This cover closes the front deck of a stand-on tow tractor and is the driver's console; 400 a year, with no money for steel moulds. Take x from the centreline, y rearward from the steering axis, z up from the floor, in mm. It meets the body at z 1,088, round a plan 644 wide from y -212 to 470. A bridge at z 1,201 carries it, with M8 threads at x ±224, y -100 and -80; so do posts at z 1,136, x ±200, y 290 and 410. The aluminium feet of a hoop, each 107 by 40, stand on the cover over the bridge's threads, and their screws clamp it down. It holds a forward light strip, 177 by 18, at z 1,159; a 52 display facing the driver; 22 controls at x ±265, y 395; and a 24 grommet at x -185, y -84. A steering column, 280 by 140 in plan, drops in at y 350. Its grips, with their undersides at z 1,176, sweep forward to y 150. A split steel plate, 428 by 172 and 2 thick, then closes the console round the column, under the posts' screws.

Without steel moulds, a shell this large is best vacuum-formed, here from ABS with a 4 mm wall, over one raised tool. It must then lift straight off, so the sides lean 15°, the front 22° and the rear 8°, over a draw of 117 mm. Top edges are rounded by 18 mm.

The top lies at 1,205 mm, one wall above the bridge, and the console at 1,140, one wall above the posts. That leaves 36 mm under the grips, and 34 over the plate round the column. A ramp of 34° joins the two levels and is down to within 4 mm of the console at y 150, where the grips' sweep ends; it turns the display toward the driver.

The light strip sits in a niche with no roof. Its back leans 3° and its floor slopes forward, so it releases too. The opening of 376 by 144 mm passes the column with 2 mm to spare front and rear, and lets a hand in to the controls' nuts. At the bridge, 16 mm holes leave room for steel spacers, so the screws don't crush the plastic.

The model, in FreeCAD:

```python
"""Cowl."""

import math

import FreeCAD as App
import Part
from FreeCAD import Vector


def sin(angle):
    return math.sin(math.radians(angle))


def cos(angle):
    return math.cos(math.radians(angle))


def tan(angle):
    return math.tan(math.radians(angle))


def both(points):
    """The points, and their twins on the other side of the middle."""
    return [(side * p[0], *p[1:]) for side in (-1, 1) for p in points]


def symmetric(points):
    """A whole outline from its right half."""
    return [*points, *[(-p[0], *p[1:]) for p in reversed(points)]]


def moved(at, points):
    return [(at[0] + u, at[1] + v) for u, v in points]


def oblong(u0, u1, v0, v1, radius=0):
    return [(u0, v0, radius), (u1, v0, radius), (u1, v1, radius), (u0, v1, radius)]


CLEAR = {3: 3.4, 4: 4.5, 5: 5.5, 6: 6.6, 8: 9, 10: 11, 12: 13.5}
BUTTON_HOLE, DISPLAY_HOLE = 22.3, 52.5  # IEC 60947 panel hole; 52 mm round gauge
HALF, SKIN = 325, 3  # half the tractor's width; sheet of the body's panels, by which the cowl stands in
NOSE_Y, NOSE_R = -215, 45
SHOULDER_Z = 1088
COWL_TOP, COWL_WALL, COWL_EDGE_R = 1205, 4, 18
COWL_LEAN = {"side": 15, "front": 22, "rear": 8}
CONSOLE_Z, RAMP_Y0, RAMP_Y1, RAMP_R = 1140, 55, 150, 70  # fingers keep 25 of room under the grips at full lock
RAMP = math.degrees(math.atan2(COWL_TOP - CONSOLE_Z, RAMP_Y1 - RAMP_Y0))
STRIP_L, STRIP_H, STRIP_Y, STRIP_Z, STRIP_LEAN, STRIP_SCREWS = 177, 18, -174, 1159, 3, both([(70, 0)])
CONDUIT_AT, CONDUIT_HOLE = (-185, -84), 24
STOP_AT, KEY_AT = both([(265, 395)])  # on the console, a hand's breadth from the grips
HOOP_X = 262
HOOP_Y = -90
FOOT_HOLES = [(-38, -10), (-38, 10)]
SIDE_X = HALF - SKIN
BODY_END = 470
HANDLE_Y = 350
COLUMN_OPENING = (188, 72)
COLUMN_COVER_HOLES = [(200, -60), (200, 60)]
COWL_POSTS = both(moved((0, HANDLE_Y), COLUMN_COVER_HOLES))


def outline(points, place):
    """A wire through (u, v) corners; a third number rounds that corner."""
    corners, ends = [Vector(p[0], p[1], 0) for p in points], []
    for k, (corner, point) in enumerate(zip(corners, points)):
        size = point[2] if len(point) > 2 else 0
        back = (corners[k - 1] - corner).normalize()
        on = (corners[(k + 1) % len(corners)] - corner).normalize()
        half = back.getAngle(on) / 2
        leg = size / math.tan(half)
        middle = corner + (back + on).normalize() * (size / math.sin(half) - size)
        ends.append([place.multVec(p) for p in (corner + back * leg, middle, corner + on * leg)])
    edges = []
    for (start, middle, end), following in zip(ends, ends[1:] + ends[:1]):
        if (end - start).Length > 1e-6:
            edges.append(Part.Arc(start, middle, end).toShape())
        if (following[0] - end).Length > 1e-6:
            edges.append(Part.LineSegment(end, following[0]).toShape())
    return Part.Wire(edges)


def level(z):
    return App.Placement(Vector(0, 0, z), App.Rotation())


def spots(place, points):
    """Places on a plane, z along its normal."""
    return [place * App.Placement(Vector(u, v, 0), App.Rotation()) for u, v in points]


def bore(diameter, z0, z1, place):
    """A flat-ended hole between two heights."""
    rod = Part.makeCylinder(diameter / 2, abs(z1 - z0), Vector(0, 0, min(z0, z1)))
    return rod.transformed(place.toMatrix())


def normal(face):
    """The outward normal in the middle of a face."""
    u0, u1, v0, v1 = face.ParameterRange
    return face.normalAt((u0 + u1) / 2, (v0 + v1) / 2)


def scoop(centre, walls, radius, inset):
    """A pocket with rounded corners: what lies behind all the (point, outward normal) walls, grown by inset."""
    pocket = Part.makeBox(600, 600, 600, Vector(*centre) - Vector(300, 300, 300))
    planes = []
    for point, direction in walls:
        way = Vector(*direction).normalize()
        base = Vector(*point) + way * inset
        pocket = pocket.cut(Part.makeCylinder(2000, 2000, base, way))
        planes.append((base, way))

    def on_wall(edge):
        return sum(abs((edge.CenterOfMass - base).dot(way)) < 1e-4 for base, way in planes) == 2

    return pocket.makeFillet(radius + inset, [edge for edge in pocket.Edges if on_wall(edge)])


STRIP_PLACE = App.Placement(Vector(0, STRIP_Y, STRIP_Z), App.Rotation(Vector(1, 0, 0), 90 - STRIP_LEAN))
DISPLAY_PLACE = App.Placement(Vector(0, (RAMP_Y0 + RAMP_Y1) / 2, (COWL_TOP + CONSOLE_Z) / 2),
                              App.Rotation(Vector(1, 0, 0), -RAMP))
FOOT_SCREWS = both(moved((HOOP_X, HOOP_Y), FOOT_HOLES))
COWL_HOLES = [(spots(level(COWL_TOP), FOOT_SCREWS), 16), (spots(level(CONSOLE_Z), [STOP_AT, KEY_AT]), BUTTON_HOLE),
              (spots(level(COWL_TOP), [CONDUIT_AT]), CONDUIT_HOLE),
              (spots(level(CONSOLE_Z), COWL_POSTS), 8), ([DISPLAY_PLACE], DISPLAY_HOLE),
              (spots(STRIP_PLACE, STRIP_SCREWS), CLEAR[4]), ([STRIP_PLACE], 8)]


def cowl_skin(inset, drop=0):
    """The cowl as a solid, inset from its outer face, and drawn on below its rim by drop."""
    side, flare = COWL_LEAN["side"], 0.25

    def corner(radius, end, rise):
        slope = (tan(side) + tan(end) + 2 * flare) * sin(45) - flare
        return radius + flare * rise - inset * ((1 / cos(side) + 1 / cos(end)) * sin(45) - math.hypot(1, slope)) / tan(22.5)

    plans = []
    for rise in (-drop, COWL_TOP + 10 - SHOULDER_Z):
        half, front, rear = (rise * tan(COWL_LEAN[k]) + inset / cos(COWL_LEAN[k]) for k in ("side", "front", "rear"))
        right = [(SIDE_X - half, NOSE_Y + SKIN + front, corner(NOSE_R - SKIN, COWL_LEAN["front"], rise)),
                 (SIDE_X - half, BODY_END - rear, corner(12, COWL_LEAN["rear"], rise))]
        plans.append(outline(symmetric(right), level(SHOULDER_Z + rise)))
    skin = Part.makeLoft(plans, True, True)

    slip = inset * tan(RAMP / 2)
    roof = [(-300, COWL_TOP - inset), (RAMP_Y0 - slip, COWL_TOP - inset, RAMP_R - inset),
            (RAMP_Y1 - slip, CONSOLE_Z - inset, RAMP_R + inset), (500, CONSOLE_Z - inset), (500, 1300), (-300, 1300)]
    # u along y, v along z
    upright = App.Placement(Vector(-HALF - 50, 0, 0), App.Rotation(Vector(1, 1, 1), 120))
    skin = skin.cut(Part.Face(outline(roof, upright)).extrude(Vector(2 * (HALF + 50), 0, 0)))

    tops = [face for face in skin.Faces if normal(face).z > 0.8]
    rim = [edge for face in tops for edge in face.Edges
           if sum(any(edge.isSame(e) for e in top.Edges) for top in tops) == 1]
    skin = skin.makeFillet(COWL_EDGE_R - inset, rim)

    walls = [((0, STRIP_Y, STRIP_Z), (0, cos(STRIP_LEAN), -sin(STRIP_LEAN))),
             ((0, STRIP_Y, STRIP_Z - STRIP_H + 4), (0, sin(25), -cos(25)))]
    walls += [((way * (STRIP_L / 2 + 6), STRIP_Y, STRIP_Z), (way, 1, -0.15)) for way in (-1, 1)]
    skin = skin.cut(scoop((0, STRIP_Y, STRIP_Z), walls, 4, inset))  # niche of the light strip
    front = max([face for face in skin.Faces if normal(face).y < -0.9], key=lambda face: face.Area)
    niche = [wire for wire in front.Wires if not wire.isSame(front.OuterWire)][0]
    return skin.makeFillet(COWL_WALL + 3 - inset, niche.Edges)


def column_opening():
    """The way in for the column, and for a hand to the nuts of stop button and key switch."""
    across, along = COLUMN_OPENING
    wire = outline(oblong(-across, across, HANDLE_Y - along, HANDLE_Y + along, 20), level(CONSOLE_Z - COWL_WALL - 1))
    return Part.Face(wire).extrude(Vector(0, 0, 2 * (COWL_WALL + 1)))


cowl = cowl_skin(0).cut(cowl_skin(COWL_WALL, 1))
for places, diameter in COWL_HOLES:
    for place in places:
        cowl = cowl.cut(bore(diameter, 1, -COWL_WALL - 1, place))
cowl = cowl.cut(column_opening())

result = cowl
Part.show(result)
```
